A robot carriage that overruns its beam must meet a hydraulic shock absorber. Your part holds that absorber on top of the beam.

Datum: the point on the beam's top directly under the absorber's axis, at the front end of your part. The axis runs along the beam, 27 mm up. The absorber has an M33 x 1.5 thread over its whole 110 mm body and a 40 mm lock nut in front. It pushes straight back with 13 kN.

The beam's top is 8 mm mild steel, not yet painted. It is flat for 27 mm to one side of the axis and 25 mm to the other; beyond that lie a plate edge, which stands 8 mm higher and is welded on along that corner, and a bend. A bracket begins 69 mm behind the datum: its foot and screws rise 8 mm above the beam's top, and its web stands 33 mm to the side of the axis. A cable tray hangs 70 mm above the beam's top. The absorber must be adjustable lengthwise and replaceable. We build 120 beams a year.

13 kN at 27 mm above the beam is a tipping moment of 350 N m, so the base has to be long as well as wide. The flat strip allows 52 mm of width. I take a block 50 x 50 x 50 of S235, milled, and weld it down before the beam is painted.

With square edges the block couldn't sit flat: it stands 2 mm from the raised plate edge, where the beam's own seam lies. So its lower edge on that side has a chamfer of 8 mm x 45°, which clears the seam even where that fills the whole 8 mm step. This leaves a base 42 mm wide, and the weld runs along the other three sides. Over that base the moment gives 350,000 / (42 x 50² / 6) = 20 N/mm2, which leaves the weld an easy task.

The absorber screws straight through on its own M33 x 1.5 thread. That gives the lengthwise setting, and the lock nut bears on the front face. With 50 mm of thread the shear is 13,000 / (π x 33 x 50) = 2.5 N/mm2.

The axis lies 27 above the base and 23 below the top. This leaves 10.5 mm of wall under the thread, where the force goes down to the beam, and 6.5 mm above it. The back ends 19 mm before the bracket. The absorber runs on over the bracket's foot, 2.5 mm clear of its screws.

The part in OpenSCAD (millimetres):

```openscad
// Stop lug. The origin lies on the absorber's axis at the front end, 27 above the brief's datum; x points up, and z forward out of the front.

$fn = 96;

TRAVEL_ABSORBER_M = 33;
STOP_LUG_S = 50;
STOP_LUG_AXIS = 27;
STOP_LUG_CHAMFER = 8;
eps = 0.01;

module profile() {
    low = -STOP_LUG_AXIS;
    high = STOP_LUG_S - STOP_LUG_AXIS;
    side = STOP_LUG_S / 2;
    polygon([
        [low, -side],
        [high, -side],
        [high, side],
        [low + STOP_LUG_CHAMFER, side],  // clears the seam of the raised plate edge, which lies at +y
        [low, side - STOP_LUG_CHAMFER]
    ]);
}

// carries the absorber on top of the beam
difference() {
    translate([0, 0, -STOP_LUG_S])
        linear_extrude(height = STOP_LUG_S)
            profile();
    translate([0, 0, -STOP_LUG_S - eps])
        cylinder(d = TRAVEL_ABSORBER_M, h = STOP_LUG_S + 2 * eps);  // M33 x 1.5
}
```
